Six Peltier modules under a thermal cycler's sample block need a heat sink for their 432 W of drive power plus the heat they pump.

Datum: the block's axis, with Z = 0 at the modules' seats.

- **Modules:** 30 x 30 mm at X 0 and ±36, Y ±17.5. Their leads drop between the columns.
- **Retainer and a 114 x 82 mm gasket ring:** seated at Z -4.1; M4 at X ±80, Y ±35.
- **Clamp screws:** twelve M3 from below, 530 N each, on 9 mm washers. For each column: Y ±34.5, and 9 mm either side at Y 0. Each has a sealing sleeve, 5 mm across and 3.5 long.
- **Duct walls:** Y -61.5 and 73.5; M4 through them at X ±60, Z -9.1. They hold the sink against 300 N from the lid.
- **Air:** a 120 mm fan blows up from below; air leaves at both X ends. Free down to Z -42.4.
- **Sensor:** 2 x 6 mm.

3,000 a year.

Heat, clamping and air flow all meet here. The section is constant along X, so I extrude it in 6063-T6, saw it to 176 mm and mill the top.

Fins run along X because the air rises in the middle and leaves at both ends. Twenty fins, 28 mm high and 1.75 thick, give 20 x 2 x 28 x 176 = 197,000 mm², about 0.2 m². Their pitch of 5.75 mm is a sixth of the screw rows' spacing. Leaving out one fin at each row opens a 9.75 mm channel for the 9 mm washers.

The base is 10 mm thick. An M4 thread in its edge keeps 3 mm of metal above and below. Each clamp hole has a seat 5 mm deep for the 3.5 mm sleeve, so the washer bears on metal and not on rubber.

A raised strip, 65 mm wide, is milled into three pads 4.1 mm high. The 6 mm lanes between them take the leads, and the lower level round them seats gasket and retainer.

CAD program (build123d, mm):

```python
"""Heat sink. Y = 0 is midway between the duct walls, so the block's axis is at Y -6 here; X and Z are as in the brief."""

from build123d import *

SIDES = (-1, 1)


def pairs(x, *others):
    """Places left and right of the middle."""
    return [(s * x, other) for other in others for s in SIDES]


M3_CLEAR = 3.4
BACK = 163
BLOCK_Y, BLOCK_TOP, BLOCK_H = 88, 190, 13
PITCH = 9
BLOCK_Z = BLOCK_TOP - BLOCK_H
MODULE, MODULE_T, MODULE_PITCH, FOIL_T = 30, 4, (36, 35), 0.2
COLUMN_XS = [i * MODULE_PITCH[0] for i in (-1, 0, 1)]
PAD = (MODULE, MODULE + MODULE_PITCH[1])
SENSOR_D = 2
SINK_SENSOR = (-62, 0)
CLAMP_Y = 34.5
CLAMPS = [(x + dx, y) for x in COLUMN_XS for dx, y in (*pairs(PITCH, 0), (0, -CLAMP_Y), (0, CLAMP_Y))]
SLEEVE, SLEEVE_SEAT = (5, 2.5, 3.5), 5  # seals a clamp screw's way through the sink, and has room in its seat to grow longer
SINK_TOP = BLOCK_Z - MODULE_T - 2 * FOIL_T
GASKET_T = 3
SQUEEZED = 2 / 3
RETAINER_T = 2.5
RETAINER_SCREWS = pairs(80, -35, 35)
MOAT_Z = BLOCK_Z - SQUEEZED * GASKET_T
RETAINER_Z = MOAT_Z - RETAINER_T
LEAD_Z = RETAINER_Z - SQUEEZED * GASKET_T  # the leads leave between two gaskets
SHOULDER_Z = LEAD_Z - SQUEEZED * GASKET_T
STEEL = 1.5
BULKHEAD_Y = 25
DUCT_FRONT = BULKHEAD_Y + STEEL
DUCT_BACK = BACK - STEEL
DUCT_Y, DUCT_W = (DUCT_FRONT + DUCT_BACK) / 2, DUCT_BACK - DUCT_FRONT
SINK_L, SINK_BASE, FIN_T, FIN_H, FIN_PITCH = 176, 10, 1.75, 28, CLAMP_Y / 6
FIN_YS = [k * FIN_PITCH for k in range(-10, 13) if k not in (-6, 0, 6)]  # three are left out for the heads of the clamp screws
SINK_SCREWS = pairs(60, SHOULDER_Z - SINK_BASE / 2)


def slab(length, width, h, r=0, draft=0):
    """A block with its root on z = 0; a negative h hangs it."""
    with BuildPart() as block:
        with BuildSketch():
            RectangleRounded(length, width, r) if r else Rectangle(length, width)
        extrude(amount=abs(h), taper=draft)
    return block.part if h > 0 else block.part.mirror(Plane.XY)


SINK_CLAMPS, SINK_TAPS, (SINK_PROBE,) = ([(x, y + BLOCK_Y - DUCT_Y) for x, y in places] for places in (CLAMPS, RETAINER_SCREWS, [SINK_SENSOR]))
RETAINER_DEPTH = 9
SIDE_DEPTH = 14
PROBE_L = 6
PAD_Y, PAD_H = BLOCK_Y - DUCT_Y, SINK_TOP - SHOULDER_Z


def sink_section():
    hung = (Align.CENTER, Align.MAX)
    with BuildSketch() as section:
        with Locations((PAD_Y, 0)):
            Rectangle(PAD[1], PAD_H, align=hung)
        with Locations((0, -PAD_H)):
            Rectangle(DUCT_W, SINK_BASE, align=hung)
        with Locations(*[(PAD_Y + y, -PAD_H) for y in FIN_YS]):
            Rectangle(FIN_T, SINK_BASE + FIN_H, align=hung)
    return section.sketch


with BuildPart() as sink:
    extrude(Plane.YZ * sink_section(), SINK_L / 2, both=True)
    add(slab(SINK_L, DUCT_W, -PAD_H), mode=Mode.SUBTRACT)
    with Locations(*[(x, PAD_Y) for x in COLUMN_XS]):
        add(slab(*PAD, -PAD_H))
    with Locations(*SINK_CLAMPS):
        Hole(M3_CLEAR / 2)
        with Locations((0, 0, -PAD_H - SINK_BASE)):
            Hole(SLEEVE[0] / 2, SLEEVE_SEAT)
    with Locations(*SINK_TAPS):
        Hole(2, PAD_H + RETAINER_DEPTH)  # M4
    with Locations(SINK_PROBE):
        Hole(SENSOR_D / 2 + 0.05, PAD_H + PROBE_L)
    with Locations(*[Location((x, s * DUCT_W / 2, z - SINK_TOP), (90, 0, 0)) for x, z in SINK_SCREWS for s in SIDES]):
        Hole(2, SIDE_DEPTH)  # M4

result = sink.part
```
